- Filter panel for the front or back wall of a pool robot's debris basket; two per robot, 80,000 a year.
- It must hold 0.15 mm grains and let chlorinated water through.
- It lies on the inside of a flat, slightly leaning plastic wall. Heights are from the basket's underside.
- The wall has four windows between heights 43 and 189 mm. Together they span 134 mm at the bottom and 142 mm at the top, with 6 mm bars between them.
- The flat of the wall ends 6 mm beyond the windows on each side, where round corners begin.
- Water flows from inside to outside, with up to 10 kPa across a dirty panel.
- Heat joins it to the plastic frame.

A woven fabric with 0.1 mm openings stops the 0.15 mm grains. It is 0.3 mm thick and is cut flat on a steel-rule die, which suits a plain outline at 80,000 a year.

One trapezium covers all four windows: 144 mm wide at the foot, 153 mm at the head and 156.5 mm high. That laps the frame by 5 mm all round for the weld and stays 1 mm short of the round corners, where the cloth would lift.

Because the panel lies inside, the flow presses it onto the frame. A window of about 65 × 70 mm takes 0.01 × 65 × 70 = 46 N at 10 kPa, and the frame's edges and bars carry it instead of the weld being peeled.

CAD program (FreeCAD, mm):

```python
"""Wide mesh, drawn flat: y runs up the wall from the panel's foot, which lies 38 mm above the basket's underside.

The heights in BASKET_Z and MESH_Z count from 20 mm below that underside.
"""

import math
import FreeCAD as App
import Part
from FreeCAD import Vector

BASKET_Z = (20, 240)
BASKET_CORNER = 10
BASKET_FOOT, BASKET_HEAD = (82, 38), (88, 55)  # half width, half depth
MESH_Z = (58, 214)
MESH_T = 0.3


def both(half):
    """The right half of an outline, and its mirror image."""
    return [*half, *[(-p[0], *p[1:]) for p in reversed(half) if p[0]]]


def basket_size(z, depth=0.0):
    """Half width and half depth at a height."""
    part = (z - BASKET_Z[0]) / (BASKET_Z[1] - BASKET_Z[0])
    return [a + (b - a) * part - depth for a, b in zip(BASKET_FOOT, BASKET_HEAD)]


def panel(way, less, z0, z1):
    """The flat of a wall as (across, z), less a margin; way 0 is the front or back, 1 a side."""
    return both([(basket_size(z)[way] - BASKET_CORNER - less, z) for z in (z0, z1)])


def mesh_slant(way):
    return math.hypot(1, (BASKET_HEAD[1 - way] - BASKET_FOOT[1 - way]) / (BASKET_Z[1] - BASKET_Z[0]))


def mesh_outline(way):
    return [(u, (z - MESH_Z[0]) * mesh_slant(way)) for u, z in panel(way, 1, *MESH_Z)]


way = 0

points = [Vector(x, y, 0) for x, y in mesh_outline(way)]
cloth = Part.Face(Part.makePolygon(points + points[:1])).extrude(Vector(0, 0, MESH_T))

result = cloth
Part.show(result)
```
